In a toy's wheel drive, this middle gear takes the motion from a small pinion and passes it to the wheel's gear. Two per toy, 200,000 a year.

Datum: the face of the gear case's boss, with distances along the fixed steel pin, 1.5 mm across, on which the gear turns.

- A boss on the lid limits it at 6.9 mm.
- All teeth: module 0.5, 20 degrees.
- Driven by a pinion of 9 teeth, profile shift +0.3, from −0.4 to 3.8 mm; centres 10.3 mm apart. Reduction 3.56:1.
- Drives a gear of 36 teeth, shift −0.3, from 4.2 to 6.7 mm; centres 11.3 mm apart. Reduction 4:1.
- The driven gear passes on 33 mN m at most. This one turns at about 720 rpm.
- Greased, closed case. It should run quietly and need no service.

The two reductions fix the tooth counts: a 32-tooth wheel and a 9-tooth pinion, here moulded as one piece. The wheel is 2.5 mm wide and ends at 2.7 mm. It has to stay clear of the 36-tooth gear, since the two overlap seen along the pin. The pinion fills the next 4 mm and so covers that gear's full width.

The pinion has a profile shift of +0.3, which thickens its roots and reduces undercut; the wheel has −0.3 to match its mate. At 33 mN m the tooth force is 33 / 9 = 3.7 N. Over 2.5 mm of width that bends a tooth with roughly 3.7 / (2.5 × 0.5 × 0.3) = 10 MPa, little for acetal.

Acetal also runs quietly on a steel pin without a bush. The bore is 1.6 mm, and 0.4 mm of end play keeps the gear free between the bosses. Injection moulding gives finished teeth in one shot.

The part in FreeCAD (millimetres):

```python
"""Second gear, drawn about its pin's axis. The face of the case's boss, from which the brief measures, lies at z = 17.9."""

import math
import FreeCAD as App
import Part
from FreeCAD import Vector

MODULE = 0.5
SHIFT = 0.3
BACKLASH = 0.04
PINION_ADDENDUM, WHEEL_ADDENDUM = 0.92, 1.07  # in modules: no pointed teeth; contact ratio 1.23 or more, and 1.1 with the bearings' play taken up
STAGES = ((9, 36), (9, 32), (8, 28))  # pinion and wheel, from the axle to the motor
GEAR_W = 2.5
SECOND_X = 18.1
GEAR_END_X = 24.6
GEAR_BORE = 1.6
SIDES = (1, -1)


def polar(r, degrees):
    return Vector(r * math.cos(math.radians(degrees)), r * math.sin(math.radians(degrees)), 0)


def line(a, b):
    return Part.LineSegment(a, b).toShape()


def spline(points):
    curve = Part.BSplineCurve()
    curve.interpolate(points)
    return curve.toShape()


def teeth(count, z, shift):
    """The outline of an involute spur gear, 20 degrees, with a tooth on +x."""
    pitch, pressure = MODULE * count / 2, math.radians(20)
    base = pitch * math.cos(pressure)
    root = pitch - MODULE * (1.25 - shift)
    tip = pitch + MODULE * ((PINION_ADDENDUM if shift > 0 else WHEEL_ADDENDUM) + shift)

    def involute(a):
        return math.tan(a) - a

    def half(r):
        thickness = MODULE * (math.pi / 2 + 2 * shift * math.tan(pressure)) - BACKLASH
        return math.degrees(thickness / (2 * pitch) + involute(pressure) - involute(math.acos(min(base / r, 1))))

    start, edges = max(base, root), []
    radii = [start + (tip - start) * f for f in (0, 0.15, 0.45, 1)]
    for k in range(count):
        a = 360 * k / count
        for s in SIDES:
            edges.append(spline([polar(r, a + s * half(r)) for r in radii]))
            if root < base:
                edges.append(line(polar(root, a + s * half(base)), polar(base, a + s * half(base))))
        edges.append(line(polar(tip, a - half(tip)), polar(tip, a + half(tip))))
        edges.append(line(polar(root, a + half(start)), polar(root, a + 360 / count - half(start))))
    face = Part.Face(Part.Wire(Part.sortEdges(edges)[0]))
    return face.translated(Vector(0, 0, z))


def gear_bore(d, z0, z1):
    bore = Part.makeCylinder(d / 2, z1 - z0, Vector(0, 0, z0))
    return bore.fuse(Part.makeCone(d / 2 + 0.2, d / 2, 0.3, Vector(0, 0, z0)))


def compound_gear(wheel, pinion, z0, z1):
    gear = teeth(wheel, z0, -SHIFT).extrude(Vector(0, 0, GEAR_W))
    gear = gear.fuse(teeth(pinion, z0 + GEAR_W, SHIFT).extrude(Vector(0, 0, z1 - z0 - GEAR_W)))
    return gear.cut(gear_bore(GEAR_BORE, z0, z1)).removeSplitter()


result = compound_gear(STAGES[1][1], STAGES[0][0], SECOND_X, GEAR_END_X)
Part.show(result)
```
